Right-hand wall of a benchtop robot's base, 498 mm long, 20 to 130 mm above the bench. All in mm: d inward from the outer face, h above the bench, l back from the front end.

- Three cross members, 19.05 high, tops at h 128.1, ends at d 32, centred at l 19, 210, 395. Each has two M5 screws at d 40, l ±10; the rear one also a 4 mm pin at d 40.
- Deck: 1.9 thick, top at h 130, edge at d 27.8.
- Bottom plate: h 20 to 21.9, edge at d 4.5; M4 at d 20, l 80, 250, 420.
- Foot studs: M8, d 20, l 40, 460.
- Post outside: M6 at l 400, 444 and h 45, 88; 4 mm pins at l 444, h 36 and l 400, h 118; 20 mm cable hole at l 422, h 66.
- Rear panel: M4 at d 13, h 25.9 and d 25, h 105.
- Earth: M4, d 20, l 380.

Post moment 20 N m sideways; foot load 350 N. Make 400 yearly.

Everything here except the holes runs the full length, so I extrude the wall in 6063-T6, saw it and drill it.

The outer wall is 4 mm. An inward shelf at h 109 carries the cross members. It is 8 mm thick, which gives an M5 screw ten threads. A second 8 mm flange at h 21.9 takes the feet and the bottom plate. The foot load sits 16 mm from the wall: 350 x 16 = 5,600 N mm, or about 15 MPa over a 36 mm width.

Above the shelf the section closes into a box 27 mm wide, which stiffens the top edge. A 4 mm ledge on it holds up the deck's edge, so deck and wall finish level.

The post's 20 N m acts over screws 43 mm apart: 465 N, shared by two M6. Its pins enter 4.03 mm holes with a lead-in, so they set the position and the screws only clamp. The rear panel screws go into the ends of shelf and flange, where there is metal for M4.

The model, in FreeCAD:

```python
"""Right base side. x runs outward from the robot's middle, so x = 225 - d; y = l and z = h."""

import math
import FreeCAD as App
import Part
from FreeCAD import Vector

UP = Vector(0, 0, 1)
DOWN = Vector(0, 0, -1)
RIGHT = Vector(1, 0, 0)
BACK = Vector(0, 1, 0)
pitch = {3: 0.5, 4: 0.7, 5: 0.8, 6: 1, 8: 1.25}
tap_drill = {3: 2.5, 4: 3.3, 5: 4.2, 6: 5, 8: 6.8}
clear = {3: 3.4, 4: 4.5, 5: 5.5, 6: 6.6, 8: 9}
dowel_slip = 4.03
lead_in = 0.4
gauge_14 = 1.9
base_x = 225
base_l = 498
foot_h = 20
deck_z = 130
side_wall, side_top_x, ledge_x, shelf_x, shelf_t, flange_x, flange_t = 4, 198, 194, 176, 8, 195, 8  # inner flanges
cross_w = 38.1
cross_h = 19.05
cross_screw_x = 185
cross_screw_y = 10
cross_ys = (cross_w / 2, 210, 395)
cross_top = deck_z - gauge_14
shelf_z = cross_top - cross_h
flange_z = foot_h + gauge_14
foot_x = 205
foot_ys = (40, 460)
bottom_screw_ys = (80, 250, 420)
rear_screws = ((212, flange_z + flange_t / 2), (200, shelf_z - shelf_t / 2))
harness_z = 66
harness_d = 20
side_earth_y = 380
post_y = 422
post_web_y = 22
post_bolt_zs = (45, 88)
post_dowels = ((post_web_y, 36), (-post_web_y, 118))


def outline(*points):
    """A polygon in x and z; a third number rounds that corner."""
    corners = [Vector(p[0], 0, p[1]) for p in points]
    edges = []
    starts = []
    ends = []
    for i, p in enumerate(points):
        corner = corners[i]
        if len(p) < 3:
            starts.append(corner)
            ends.append(corner)
            edges.append(None)
            continue
        r = p[2]
        before = (corners[i - 1] - corner).normalize()
        after = (corners[(i + 1) % len(corners)] - corner).normalize()
        half = before.getAngle(after) / 2
        reach = r / math.tan(half)
        start = corner + before * reach
        end = corner + after * reach
        middle = corner + (before + after).normalize() * (r / math.sin(half) - r)
        starts.append(start)
        ends.append(end)
        edges.append(Part.Arc(start, middle, end).toShape())
    path = []
    for i, arc in enumerate(edges):
        if arc:
            path.append(arc)
        path.append(Part.LineSegment(ends[i], starts[(i + 1) % len(starts)]).toShape())
    return Part.Face(Part.Wire(path))


def drilled(part, d, depth, spots, way=UP):
    """Holes that start at the spots, on a face that looks that way."""
    return part.cut([Part.makeCylinder(d / 2, depth, Vector(*spot), way * -1) for spot in spots])


def countersunk(part, d, spots, way=UP):
    """90 degree cones, d across at the face."""
    return part.cut([Part.makeCone(d / 2, 0, d / 2, Vector(*spot), way * -1) for spot in spots])


def seat(part, d, depth, spots, way=UP):
    """Holes for a pin or spigot, with a lead-in on the face from which it comes."""
    part = drilled(part, d, depth, spots, way)
    return countersunk(part, round(d + 2 * lead_in, 1), spots, way)


def tapped_blind(part, m, depth, spots, way=UP):
    part = drilled(part, m, depth, spots, way)
    return drilled(part, tap_drill[m], depth + 3 * pitch[m], spots, way)


def base_side(hand):
    """Drawn as the right side; its section lies in x and z. The left post is the right one turned round, so hand swaps its dowels."""
    inner = base_x - side_wall
    length = Vector(0, base_l, 0)
    body = outline((base_x, foot_h, 0.5), (base_x, deck_z, 1), (side_top_x, deck_z, 0.5), (side_top_x, cross_top), (ledge_x, cross_top, 0.5), (ledge_x, cross_top - side_wall, 0.5),
                   (side_top_x, cross_top - side_wall, 1), (side_top_x, shelf_z, 1), (shelf_x, shelf_z, 1), (shelf_x, shelf_z - shelf_t, 1), (inner, shelf_z - shelf_t, 2),
                   (inner, flange_z + flange_t, 2), (flange_x, flange_z + flange_t, 1), (flange_x, flange_z, 1), (inner, flange_z), (inner, foot_h, 0.5)).extrude(length)
    hollow = outline((side_top_x + side_wall + 2, shelf_z - side_wall, 2), (inner, shelf_z - side_wall, 2), (inner, deck_z - side_wall, 2), (side_top_x + side_wall, deck_z - side_wall, 2),
                     (side_top_x + side_wall, shelf_z)).extrude(length)
    p = body.cut(hollow)
    p = drilled(p, 5, shelf_t, [(cross_screw_x, y + s * cross_screw_y, shelf_z) for y in cross_ys for s in (-1, 1)])
    p = drilled(p, 8, flange_t, [(foot_x, y, flange_z) for y in foot_ys], DOWN)
    p = drilled(p, 4, flange_t, [(foot_x, y, flange_z) for y in (*bottom_screw_ys, side_earth_y)], DOWN)
    p = drilled(p, clear[6], side_wall, [(base_x, post_y + s * post_web_y, z) for s in (-1, 1) for z in post_bolt_zs], RIGHT)
    p = seat(p, dowel_slip, side_wall, [(base_x, post_y + hand * y, z) for y, z in post_dowels], RIGHT)
    p = seat(p, dowel_slip, shelf_t, [(cross_screw_x, cross_ys[-1], shelf_z)])
    p = drilled(p, harness_d, side_wall, [(base_x, post_y, harness_z)], RIGHT)
    p = tapped_blind(p, 4, 8, [(x, base_l, z) for x, z in rear_screws], BACK)
    return p


def make_right_base_side():
    return base_side(1)


result = make_right_base_side()
Part.show(result)
```
